- Covers the cable loop on the side of a robot's tilting wrist, and carries a sheet hood over the motor there. 200 a year.
- Datum: the tilt axis on the housing's side face; x to the rear, z up, heights outward from the face.
- Fixing: two M8 threads at x = -86, z = 110 and -110, under sleeves 23 mm high.
- Beneath: a cable clamp up to 22 mm high, and two moving cables of 12 and 7 mm.
- Above: the motor, 130 mm square, begins at a height of 30 mm. Its mounting pad faces rearward at x = -122.
- Both cables cross from beneath to the outside near x = -100, z = -72.
- The hood is held by two M5 screws at x = -26 and 44, z = 82.
- Knocks, dust and splashes.

Between the sleeves at 23 mm and the motor at 30 mm there is room for a flat plate only. Steel of 5 mm fills it and leaves 2 mm to the motor. It also gives the hood's M5 screws six turns of thread, so no nuts are needed over the cables.

The outline starts as a disc of 168 mm radius round the tilt axis, which covers the loop where it lies on the housing. The front is cut straight at x = -112, 10 mm clear of the motor's pad. A slot 50 mm high, open to the front, lets both cables out to the motor's plugs. The bottom is cut off at z = -130. A round scallop at the top completes the shape. The lower rear stays whole, as no neighbour reaches into it. With the wrist straight, the cables come onto the housing there, near x = 69, z = -79, and a notch would lay them bare for more than 50 mm.

With no bends, one laser cut makes it from S235 sheet. The two threads are tapped in a jig, and the disc is painted.

The part in FreeCAD (millimetres):

```python
"""Guard disc. x runs to the rear and y up, as the brief's z; z = 0 is the underside, 23 above the housing's face."""

import math
import FreeCAD as App
import Part
from FreeCAD import Vector

CLEAR = {3: 3.4, 4: 4.5, 5: 5.5, 6: 6.6, 8: 9, 10: 11, 12: 13.5, 16: 17.5}
GUARD = {
    "disc": 168,
    "thick": 5,
    "front": -112,
    "bottom": -130,
    "posts": (140, 128),
    "cable_way": (-78, -94, -44),
    "scallop": (40, (-52, 152)),
}
HOOD = {"screws": ((-26, 82), (44, 82))}
Z = Vector(0, 0, 1)
SIDES = (-1, 1)


def polar(radius, angle):
    return radius * math.cos(math.radians(angle)), radius * math.sin(math.radians(angle))


def block(u0, u1, v0, v1):
    """A cutter through the whole thickness."""
    return Part.makeBox(u1 - u0, v1 - v0, GUARD["thick"] + 2, Vector(u0, v0, -1))


def drill(d, u, v):
    """A round cutter through the whole thickness."""
    return Part.makeCylinder(d / 2, GUARD["thick"] + 2, Vector(u, v, -1))


GUARD_HOLES = [polar(GUARD["posts"][0], side * GUARD["posts"][1]) for side in SIDES]

# The seams of the disc and the scallop are turned to where no material remains
disc = Part.makeCylinder(GUARD["disc"], GUARD["thick"]).rotated(Vector(0, 0, 0), Z, 180)
radius, at = GUARD["scallop"]
scallop = drill(2 * radius, *at).rotated(Vector(*at, 0), Z, 90)

cable_way = block(-200, *GUARD["cable_way"])
cable_way = cable_way.makeFillet(12, [e for e in cable_way.Edges if e.BoundBox.ZLength > 1])

cuts = [
    block(-200, GUARD["front"], -200, 200),
    scallop,
    cable_way,
    block(-200, 200, -200, GUARD["bottom"]),
]
cuts += [drill(CLEAR[8], u, v) for u, v in GUARD_HOLES]
# Hood screws, M5 tapped through
cuts += [drill(5, u, v) for u, v in HOOD["screws"]]

for tool in cuts:
    disc = disc.cut(tool)

result = disc.removeSplitter()
Part.show(result)
```
